In a three-stage planetary gearbox, this piece collects the drive of the first stage's three planets and passes it to the next stage's sun gear. It has no bearing: the gears centre it.

Requirements:
- Three hardened pins, 2.008 mm in diameter and 5 mm long, 120° apart on a 5.7 mm radius. They stand out 2.8 mm toward the planets and are flush on the far side.
- A sun gear on the axis: 15 teeth, module 0.3, 20°, profile shift 0.55, its tips ground to 5.13 mm where it is held. It must not turn or creep.
- Room: 2.3 mm along the axis between the planets and a thrust washer, inside ring teeth with a 17.5 mm bore.
- Torque at the sun 0.3 N m (6 N m at the gearbox's output, through the 4:1 and 5:1 stages after this piece), so 17.5 N on each pin.
- Greased surroundings; 3,000 a year.

A disc of 42CrMo4, 17 mm across and 2.2 mm thick, fills the room and still floats: it clears the ring teeth by 0.25 mm all round. It is turned from bar, then broached and reamed.

The sun is pressed into a toothed hole, so the teeth carry the torque and the press fit only stops creep. The hole is 0.01 mm a side tight on the sun's ground tips and also grips the flanks. It clears the sun's roots, so the broach needs no accuracy there.

The three pin holes are reamed to 2.000 mm, which gives 0.008 mm of grip over about 2 mm. Their mouths are chamfered for the press. At least 1.5 mm of metal stays round each hole, toward the rim and toward the toothed hole. The load is light: 17.5 N at 1.6 mm from the face bends a pin by only 28 N mm, so one disc with overhung pins is enough.

The model, in CadQuery:

```python
"""First carrier."""

from math import acos, cos, degrees, pi, radians, sin, tan
import cadquery as cq

EDGE = 0.2  # broken edges
TIGHT = 0.01  # interference of a press fit
MODULE, PRESSURE_ANGLE = 0.3, 20
THINNING = 0.01  # off each of the sun's teeth, held to 0.003 and gauged over pins after the sun is hardened; its flanks run true to 0.01
RING_TEETH = 60
SUN_TEETH = 15
PLANET_TEETH = 22
SUN_SHIFT = 0.55  # brings the second sun out to its planets
SUN_STEP = 0.15  # ground off a sun's tips where it is pressed into its carrier, up to a shoulder
ORBIT = MODULE * (RING_TEETH - PLANET_TEETH) / 2
PLANETS = 3
PIN_HOLE = 2
CARRIER_D, CARRIER_T = 17, 2.2


def polar(radius, angle):
    return radius * cos(radians(angle)), radius * sin(radians(angle))


def flank(teeth, shift=0, thinning=THINNING, addendum=MODULE, dedendum=1.25 * MODULE, steps=2):
    """(radius, angle from the tooth's middle) along an involute, from root to tip."""
    pitch, out = MODULE * teeth / 2, MODULE * shift
    base = pitch * cos(radians(PRESSURE_ANGLE))
    root, tip = pitch + out - dedendum, pitch + out + addendum

    def involute(r):
        roll = acos(min(1, base / r))
        return tan(roll) - roll

    thickness = pi * MODULE / 2 + 2 * out * tan(radians(PRESSURE_ANGLE)) - thinning
    start = max(root, base)
    radii = [root] * (root < base) + [start + (tip - start) * i / steps for i in range(steps + 1)]
    return [(r, degrees(thickness / (2 * pitch) + involute(pitch) - involute(r))) for r in radii]


def spline_flank(teeth, shift, steps=2):
    """A carrier's toothed hole is tight on its sun's tips and flanks, and clear of the roots."""
    return flank(teeth, shift - TIGHT / MODULE, THINNING, MODULE - SUN_STEP, MODULE, steps)


def toothed(teeth, side, turn=0):
    """The section of a gear, with a tooth at the angle turn."""
    root, foot = side[0]
    tip = side[-1][0]
    section = cq.Workplane("XY").moveTo(*polar(root, turn - foot))
    for i in range(teeth):
        at = turn + i * 360 / teeth
        rising = [polar(r, at - a) for r, a in side]
        falling = [polar(r, at + a) for r, a in reversed(side)]
        section = (
            section.lineTo(*rising[1])
            .threePointArc(rising[2], rising[3])
            .threePointArc(polar(tip, at), falling[0])
            .threePointArc(falling[1], falling[2])
            .lineTo(*falling[3])
            .threePointArc(polar(root, at + 180 / teeth), polar(root, at + 360 / teeth - foot))
        )
    return section.close()


teeth = SUN_TEETH
shift = SUN_SHIFT

carrier = (
    cq.Workplane("XY")
    .circle(CARRIER_D / 2)
    .extrude(CARRIER_T)
    .edges("%CIRCLE")
    .chamfer(EDGE)
)

pin_holes = (
    cq.Workplane("XY")
    .polarArray(ORBIT, 0, 360, PLANETS)
    .circle(PIN_HOLE / 2)
    .extrude(CARRIER_T)
)
carrier = (
    carrier.cut(pin_holes)
    .faces("<Z")
    .edges(cq.selectors.RadiusNthSelector(0))
    .chamfer(EDGE / 2)
)

result = carrier.cut(toothed(teeth, spline_flank(teeth, shift), 180 / teeth).extrude(CARRIER_T))
```
